- Purpose: joins motor and strain-wave gear of a turret's pan drive and hangs both in a housing.
- Datum: axis, and the face under the gear's flange; up is positive.
- Gear flange: 142 across, 4 thick, twelve M5 on 132.
- Housing: ledge at -4, bore 184 above it and 208 below, eight M5 threads on 194.
- Motor's front bearing: 52 outside, 7 wide, top at -1.5, held from below by a ring with four M3 on 66. Its outer ring starts at radius 23.5.
- Motor housing: spigot 89.95 up to -8.2, flange at -10, four M4 on 103.
- Two encoder heads stand on top, opposite each other at radius 82.5, M3 at ±11. Their 2.5 mm cable goes down.
- Also below: board carrier, four M4 at ±60/±24; resistor, its middle at radius 75, two M3 at radius 66 and 85.
- 333 N m peak torque, 400 N bearing thrust; -20 to +55 C, dry.
- Quantity: 40 a year.

Everything here is about keeping gear, motor and housing on one axis, so the plate is turned from 6061 and then drilled in a jig. Bearing seat and motor pilot both open downward and are bored together.

The body is 10 thick, and 6 where it lies under the housing's ledge. On top a 3 mm rim with a 142.02 bore centres the gear's flange, since screws in clearance holes would not. The spigot is 183.98 for the 184 bore. Both have 0.02 of play and are finished to the measured mate.

The bearing slides in a 52.02 seat, so that shrinking aluminium hardly pinches it: from 20 to -20 C the seat loses 52 × 11.6e-6 × 40 = 0.024 against the steel, and a full-size ring ends 0.004 tight. In a 52.00 seat it would be 0.024. A lip 1.5 thick stops it: 400 N over π × 52 × 1.5 = 245 mm² shears it with under 2 MPa. Twelve M5 at 8 kN and friction 0.15 hold 950 N m at radius 66. A 10 mm hole beside one encoder head passes the cable. Further threads from below take the board carrier and a braking resistor.

The part in CadQuery (millimetres):

```python
"""Azimuth plate."""

import math
import cadquery as cq

PITCH = {3: 0.5, 4: 0.7, 5: 0.8, 6: 1.0, 8: 1.25, 10: 1.5, 12: 1.75, 16: 2.0}  # ISO 261 coarse
TAP_DRILL = {3: 2.5, 4: 3.3, 5: 4.2, 6: 5.0, 8: 6.8, 10: 8.5, 12: 10.2, 16: 14.0}
CLEAR = {3: 3.4, 4: 4.5, 5: 5.5, 6: 6.6, 8: 9.0, 10: 11.0}  # ISO 273 medium
LEAD = 0.5  # lead-in chamfer of seats and spigots
SNUG = 0.02  # play of the gear's rim and of the spigot in the housing, each finished to suit its measured mate


def ring_of(count, diameter, start=0.0):
    """Points evenly spaced on a circle."""
    return [polar(diameter / 2, start + 360 * k / count) for k in range(count)]


def polar(radius, degrees):
    return radius * math.cos(math.radians(degrees)), radius * math.sin(math.radians(degrees))


def four(*points):
    """Each point in all four quadrants."""
    return [(sx * x, sy * y) for x, y in points for sx in (1, -1) for sy in (1, -1)]


DRUM_BORE_R = 104
AZ_PILOT_R = 92
AZ_GEAR = dict(flange=71, flange_t=4, cup=41, cup_h=36, spline=55, spline_z=(18, 38), wave_z=22, screw=5, flange_circle=132, spline_circle=100)  # size 32 hat set
GEAR_HOLES = dict(flange=12, spline=8)  # all 12 holes of the flexspline, and every other one of the 16 in the circular spline
GEAR_RIM = 3
READ_HEAD_SCREWS = [(0, 11), (0, -11)]
AZ_HEADS_AT = [(82.5, 90), (82.5, 270)]  # radius, angle: the mean of two heads opposite each other is free of the run-out of the ring
AZ_CABLE_HOLE = polar(82.5, 112)
PLATE_T, MOTOR_PILOT_R, MOTOR_PILOT_H = 10, 45, 2
ROTOR_BEARING = (40, 52, 7)  # 6808
ROTOR_SEAT_R = ROTOR_BEARING[1] / 2 + 0.01  # the outer ring slides in, so that the aluminium hardly grips it in the cold, and is clamped from below
FRONT_BEARING_Z = -8.5
RETAINER_SCREWS = ring_of(4, 66)
MOTOR_SCREWS = ring_of(4, 103, 45)
PLATE_CENTRE = [(23.5, 0, LEAD), (23.5, FRONT_BEARING_Z + 7), (ROTOR_SEAT_R, FRONT_BEARING_Z + 7), (ROTOR_SEAT_R, MOTOR_PILOT_H - PLATE_T, LEAD), (MOTOR_PILOT_R, MOTOR_PILOT_H - PLATE_T), (MOTOR_PILOT_R, -PLATE_T, LEAD)]
AZ_PLATE = PLATE_CENTRE + [(DRUM_BORE_R - 0.5, -PLATE_T, LEAD), (DRUM_BORE_R - 0.5, -4, LEAD), (AZ_PILOT_R - SNUG / 2, -4), (AZ_PILOT_R - SNUG / 2, 0, LEAD), (AZ_GEAR["flange"] + GEAR_RIM, 0),
                           (AZ_GEAR["flange"] + GEAR_RIM, GEAR_RIM, LEAD), (AZ_GEAR["flange"] + SNUG / 2, GEAR_RIM, LEAD), (AZ_GEAR["flange"] + SNUG / 2, 0)]
AZ_PLATE_SCREWS = ring_of(8, 194, 22.5)
DUMP_SCREWS = [(9.9, -9.15), (-9.9, 9.15)]
DUMP_TAP = 6.5
AZ_DUMP_AT = (75, 62)
CARRIER_SCREWS = four((60, 24))


def chamfered(section):
    """The corners of a section, with each third number turned into a chamfer."""
    corners = []
    for before, here, after in zip(section[-1:] + section[:-1], section, section[1:] + section[:1]):
        if len(here) == 2:
            corners.append(here)
            continue
        for other in (before, after):
            share = here[2] / math.dist(here[:2], other[:2])
            corners.append((here[0] + (other[0] - here[0]) * share, here[1] + (other[1] - here[1]) * share))
    return corners


def revolved(corners):
    """A half section in XZ, turned about the Z axis."""
    return cq.Workplane("XZ").polyline(corners).close().revolve(360, (0, 0, 0), (0, 1, 0))


def moved(points, to, turn=0.0):
    """Points turned about their origin and set at another."""
    c, s = polar(1, turn)
    return [(to[0] + c * x - s * y, to[1] + s * x + c * y) for x, y in points]


def tapped_hole(size, depth):
    """Blind threads: the drill goes 2.5 pitches deeper and ends in its point."""
    core, floor = TAP_DRILL[size], depth + 2.5 * PITCH[size]
    return revolved([(0, 0), (size / 2, 0), (size / 2, -depth), (core / 2, -depth), (core / 2, -floor), (0, -floor - 0.18 * core)])


def gear_screws(gear, where):
    return ring_of(GEAR_HOLES[where], gear[where + "_circle"])


def head_screws(at):
    return moved(READ_HEAD_SCREWS, polar(*at), at[1])


AZ_PLATE_THREADS = {5: gear_screws(AZ_GEAR, "flange"), 4: MOTOR_SCREWS + CARRIER_SCREWS, 3: RETAINER_SCREWS + [p for head in AZ_HEADS_AT for p in head_screws(head)]}
AZ_PLATE_HOLES = {CLEAR[5]: AZ_PLATE_SCREWS, 10: [AZ_CABLE_HOLE]}
AZ_DUMP_SEAT = cq.Plane(origin=(*polar(*AZ_DUMP_AT), -PLATE_T), xDir=(*polar(1, AZ_DUMP_AT[1]), 0), normal=(0, 0, -1))

plate = revolved(chamfered(AZ_PLATE))
for size, points in (AZ_PLATE_THREADS | AZ_PLATE_HOLES).items():
    plate = plate.copyWorkplane(cq.Workplane("XY")).pushPoints(points).hole(size, PLATE_T)

dump_thread = tapped_hole(3, DUMP_TAP).val()
dump_threads = cq.Workplane(AZ_DUMP_SEAT).pushPoints(DUMP_SCREWS).eachpoint(lambda at: dump_thread.moved(at), True)
for thread in dump_threads.vals():
    plate = plate.cut(cq.Workplane(obj=thread))

result = plate
```
